The upper flank of an outdoor robot's body needs a cover that staff can remove from outside to reach the electronics. It is the panel most likely to be damaged.

Datum: the middle of the robot's length, with heights above ground.

- End covers: edges at 415 mm to each side, with 4 mm walls flush with this part.
- Deck: lower rim at 502 mm. A rubber seal fills this seam and the two upright ones.
- Lower body: its wall stands 38 mm further in and ends at 324 mm. Cooling air must enter between the two, but rain mustn't.
- Steel brackets behind: three M5 nuts at a height of 463 mm, at the middle and 350 mm to each side.
- Emergency stop: a recessed cup comes from behind, at the middle and 390 mm up. It needs an 80 mm opening.
- Sun heats the part to 55 °C.
- 200 a year, the same for both flanks.

Nothing here calls for a curve, so the panel stays flat: 4 mm ABS sheet, cut on a router, because a laser melts the edges of ABS and gives off poisonous fumes. It needs no forming tool, and a spare is cheap, which suits a part that gets broken.

It measures 824 × 183 mm and leaves 1 mm at the deck and 3 mm at each end cover for the seals. The lower edge, at 318 mm, hangs 6 mm below the top of the inner wall. Air can rise behind it, while falling rain can't get in, and the panel needs no slots.

Heat sets the screw holes. From 20 to 55 °C, ABS grows more than the steel behind it by about 350 × 0.000078 × 35 = 0.96 mm at the outer screws. Holes of 7 mm give an M5 screw 1 mm each way.

Heat sets the gaps at the ends too. Each end moves out by 412 × 0.000078 × 35 = 1.12 mm. With a gap of only 1 mm, as at the deck, and rubber in it, a hot panel would press on the end covers and bow. Of 3 mm, 1.9 mm is left for the seal, or a little less as the end covers grow too. At −10 °C the gap opens to 4 mm, or a little more as the end covers shrink too. The designer of the two upright seals is therefore asked for a soft hollow profile that fills any gap from 1.5 to 4.5 mm.

The 80 mm opening for the stop's cup is cut in the same pass. The layout is symmetric end to end, so one part fits both sides.

The part in build123d (millimetres):

```python
"""Side panel."""

from functools import cache
from build123d import *

class Sizes:
    """A set of named sizes."""

    def __init__(self, at, d, depth, kind, blind, sink, pitch):
        self.at, self.d, self.depth, self.kind = at, d, depth, kind
        self.blind, self.sink, self.pitch = blind, sink, pitch


SKIN = 4
SEAM_Y, END_GAP = 415, 3  # the end covers' edges, and the room there for a soft seal and for the ABS to grow in the sun
SHELL_Z, SHELL_TOP = 318, 501
WELL_Z = 390
WELL_MOUTH = 80
BRACKET_HOLES = (32, 18)
BRACKET_Y = 350
COVER_HOLE = 7  # for M5, with room for the ABS to grow in the sun
TOP_Z = 486
TOP_T = 4.76
UNDER_TOP = TOP_Z - TOP_T
PITCH = {3: 0.5, 4: 0.7, 5: 0.8, 6: 1, 8: 1.25, 10: 1.5}
DOWN = (Align.CENTER, Align.CENTER, Align.MAX)


def holes(at, d, depth, kind="drill", blind=False, sink=0, pitch=None):
    """Like holes that run down the z of their places. kind: drill, tap, ream, or cut (by the cutter or laser that cuts the outline)."""
    return Sizes(at=list(at), d=d, depth=depth, kind=kind, blind=blind, sink=sink, pitch=pitch or PITCH.get(d))


def cut_holes(*sets):
    for h in sets:
        with Locations(*h.at):
            with Locations((0, 0, 0.5)):
                Cylinder(h.d / 2, h.depth + (0.5 if h.blind else 1), align=DOWN, mode=Mode.SUBTRACT)
            if h.kind == "tap" and h.blind:  # the core hole goes on under the thread
                Cylinder((h.d - h.pitch) / 2, h.depth + 2 * h.pitch, align=DOWN, mode=Mode.SUBTRACT)
            if h.sink:
                with Locations((0, 0, 0.5)):
                    Cone(h.d / 2, h.sink / 2 + 0.5, (h.sink - h.d) / 2 + 0.5, align=DOWN, mode=Mode.SUBTRACT)


SIDE_PANEL_Z, COVER_SCREW_Z = (SHELL_Z + SHELL_TOP) / 2, UNDER_TOP - BRACKET_HOLES[1]
SIDE_PANEL_SCREWS = [Pos(y, COVER_SCREW_Z - SIDE_PANEL_Z, SKIN) for y in (-BRACKET_Y, 0, BRACKET_Y)]
WELL_AT = Pos(0, WELL_Z - SIDE_PANEL_Z)


@cache
def make_side_panel():
    """Drawn flat about its own middle, which is 409.5 mm above ground: x runs along the robot, y up, and the outer face is z = 4.
    Cooling air enters under its lower edge, where no rain falls."""
    with BuildPart() as panel:
        with BuildSketch():
            RectangleRounded(2 * (SEAM_Y - END_GAP), SHELL_TOP - SHELL_Z, 1)
        extrude(amount=SKIN)
        cut_holes(holes(SIDE_PANEL_SCREWS, COVER_HOLE, SKIN, "cut"), holes([WELL_AT * Pos(0, 0, SKIN)], WELL_MOUTH, SKIN, "cut"))
    return panel.part


result = make_side_panel()
```
